Two cables run from a gear motor to a terminal box, past a column that turns. They need a fixed point on the way, so that they cannot sag against it.

- Datum: the column's axis (x right, y rearward), and the upper face of the cover's roof.
- Roof: 2 mm steel sheet, with a 6.2 mm hole at x 20, y 84. Its underside can be reached before the cover is fitted.
- Cables: 6.4 and 5.6 mm thick, to be held by cable ties 79 and 61 mm above the roof.
- Column: a foot 138 mm across, up to 9 mm above the roof, then a shaft of 80 mm.
- Load: the cables' weight, and a tug while they are being tied.
- Coolant splash.
- One per machine, 200 a year.

All this asks for is a post to tie to. I make it from 10 mm hexagon bar, so that a spanner holds it anywhere along its length and no flats have to be milled. The steel is 11SMnPb30, because the only real work is turning one end, and the load is small. Bare, it would rust in the coolant splash, so the post is blackened and oiled.

It stands 90 mm above the roof. The upper tie, at 79 mm, then has 11 mm of bar above it and cannot slip off easily.

The lower end is an M6 stub, 11 mm long. It passes through the 2 mm sheet and a 7 mm locking nut, and shows 2 mm beyond. The hexagon's end forms the shoulder that clamps the sheet. Beside it the thread has a 2 mm relief, so the shoulder seats fully.

The hole is 86 mm from the column's axis. Even with a corner of the hexagon pointing inward, the post clears the turning foot by more than 11 mm.

CAD program (OpenSCAD, mm):

```openscad
// Cable stay. The motor's cables are tied to it, clear of the turning column.
// Drawn upside down about its own axis: z = 0 is the roof's upper face, the post runs to -z and the stub to +z.

$fn = 96;

PITCH = 1;  // M6
STAY_HEX = 10;
STAY_H = 90;
STAY_STUD = 11;
eps = 0.01;


module hexagon(across) {
    circle(d = across / cos(30), $fn = 6);
}


// Outline of an outside thread from its shoulder to the axis: relief, run-in, crest and chamfer.
function threaded_end(d, pitch, shoulder, tip) =
    let (
        depth = round(7 * pitch) / 10,
        s = tip > shoulder ? 1 : -1,
        root = d / 2 - depth,
        relief = shoulder + s * max(1.5 * pitch, 2)
    )
    [
        [root, shoulder], [root, relief], [d / 2, relief + s * depth],
        [d / 2, tip - s * depth], [root, tip], [0, tip]
    ];


module stay() {
    intersection() {
        translate([0, 0, -STAY_H - eps])
            linear_extrude(STAY_H + STAY_STUD + 2 * eps)
                hexagon(STAY_HEX);
        rotate_extrude()
            polygon(concat(
                [
                    [0, -STAY_H], [STAY_HEX / 2 - 0.2, -STAY_H],
                    [0.6 * STAY_HEX, 1 - STAY_H], [0.6 * STAY_HEX, 0]
                ],
                threaded_end(6, PITCH, 0, STAY_STUD)
            ));
    }
}

stay();
```
